At each front corner of a small electric teaching vehicle, the damper's upper end has to be held between two upright posts, 30 mm square, whose centres stand 170 mm apart fore and aft. Measured from the midpoint between the posts, on their centre plane, the damper's bracket has its foot 15 mm outboard and 10 mm ahead; the foot is 26 mm high and 36.5 mm long, and the pin lies 23 mm further out. A bump under full load pushes the pin with 4.1 kN upward and 2.5 kN inboard, in a dusty and sometimes wet place, and 100 pieces are needed a year.

The piece is a short beam, bent two ways and twisted by a pin that stands outside it, so I want a closed section. A 30 × 30 × 2 mm box tube in S235 welds readily and lies flush with the posts, which puts the bracket's foot on a flat face at the asked 15 mm.

The length is the gap between the posts: 170 − 30 = 140 mm, sawn square. Taken as simply supported, with both forces at the middle, (4100 + 2500) × 140 / 4 = 231 N·m on 1.87 cm³ gives about 124 MPa. The twist adds some 25 MPa of shear. S235 carries both, and the welded ends lower the bending further. The tube needs no holes. Bare S235 would rust in the wet, so both ends are welded all round, which keeps water out, and the tube is painted with the frame.

CAD program (CadQuery, mm):

```python
"""Damper tie. z runs forward along the tube from the rear post's face; the midpoint between the posts lies at z = 70."""

import cadquery as cq

TUBE = 30
TUBE_WALL = 2
TUBE_R = 3
SPREAD = 85


def box_tube(w, h, length, wall=TUBE_WALL):
    radius = max(TUBE_R, wall + 1)
    outer = cq.Workplane("XY").rect(w, h).extrude(length).edges("|Z").fillet(radius)
    bore = (
        cq.Workplane("XY")
        .rect(w - 2 * wall, h - 2 * wall)
        .extrude(length)
        .edges("|Z")
        .fillet(radius - wall)
    )
    return outer.cut(bore)


w = TUBE
h = TUBE
length = 2 * SPREAD - TUBE

result = box_tube(w, h, length)
```
